Job: hang a stabilised camera in front of a drone's battery cage. Take the camera's vertical pan axis as origin, y to the rear.

The cage's top frame begins at y = 84 and offers M3 threads at x = ±45, y = 92 and 106. The camera hangs on four rubber dampers at x and y = ±27; each snaps into a hole by a neck 8 mm across, with a groove for 2 mm sheet. About 0.5 kg hangs there, 13 N in a hard pull-up. On its mount the camera must swing well below the rotors' 46 Hz.

Just below lies an electronic controller, 36 mm wide, from y = 14 to 34, and a motor with an open bore on the axis. Rain should not fall on either. The controller's two leads, each 3 mm thick, come down from the drone's hub behind it, at about x = ±3, y = 68. We build 100 a year.

The dampers fix the thickness at 2 mm, so stiffness has to come from width. The sheet is 72 mm wide at the dampers and widens to 108 mm over the frame, where the bending is greatest. Laser-cut 6061-T6 suits a flat outline at this number.

It reaches from 36 mm ahead of the axis to y = 112, unbroken over the motor and controller, so it roofs both. Behind them, a 30 x 30 mm window lets the controller's two leads through and saves weight. Beside it 13 N gives only about 19 MPa.

As a spring the plate gives roughly 16 N/mm at the axis. With 0.5 kg that alone is near 28 Hz, and rubber in series lowers it further, well under 46 Hz. Damper holes are 8 mm with 5 mm of sheet outside them, and the frame's screws pass 3.4 mm holes.

The part in CadQuery (millimetres):

```python
"""Payload plate. From the pan axis back onto the cage's rim; it roofs the gimbal's controller and the pan motor's bore."""

import cadquery as cq

CLEAR = {2.2: 2.5, 2.5: 2.9, 3: 3.4, 4: 4.5, 5: 5.3}  # clearance holes by screw size
BALL_Y = -185
PAYLOAD_T = 2
DAMPER_GRID = 54
DAMPER_NECK_D = 8
PAYLOAD_SCREWS = [(x, y) for x in (45, -45) for y in (-93, -79)]

front, back, wide = DAMPER_GRID / 2 + 9, PAYLOAD_SCREWS[1][1] - BALL_Y + 6, PAYLOAD_SCREWS[0][0] + 9
half = [(front, -front), (front, front), (wide, back - 34), (wide, back)]
window = cq.Workplane("XY").center(0, 60).rect(30, 30).extrude(PAYLOAD_T).edges("|Z").fillet(8)

plate = (
    cq.Workplane("XY")
    .polyline(half + [(-x, y) for x, y in half[::-1]])
    .close()
    .extrude(PAYLOAD_T)
    .edges("|Z")
    .fillet(6)
    .faces(">Z")
    .workplane(origin=(0, 0, 0))
    .rarray(DAMPER_GRID, DAMPER_GRID, 2, 2)
    .hole(DAMPER_NECK_D)
    .pushPoints([(x, y - BALL_Y) for x, y in PAYLOAD_SCREWS])
    .hole(CLEAR[3])
    .cut(window)
)

result = plate
```
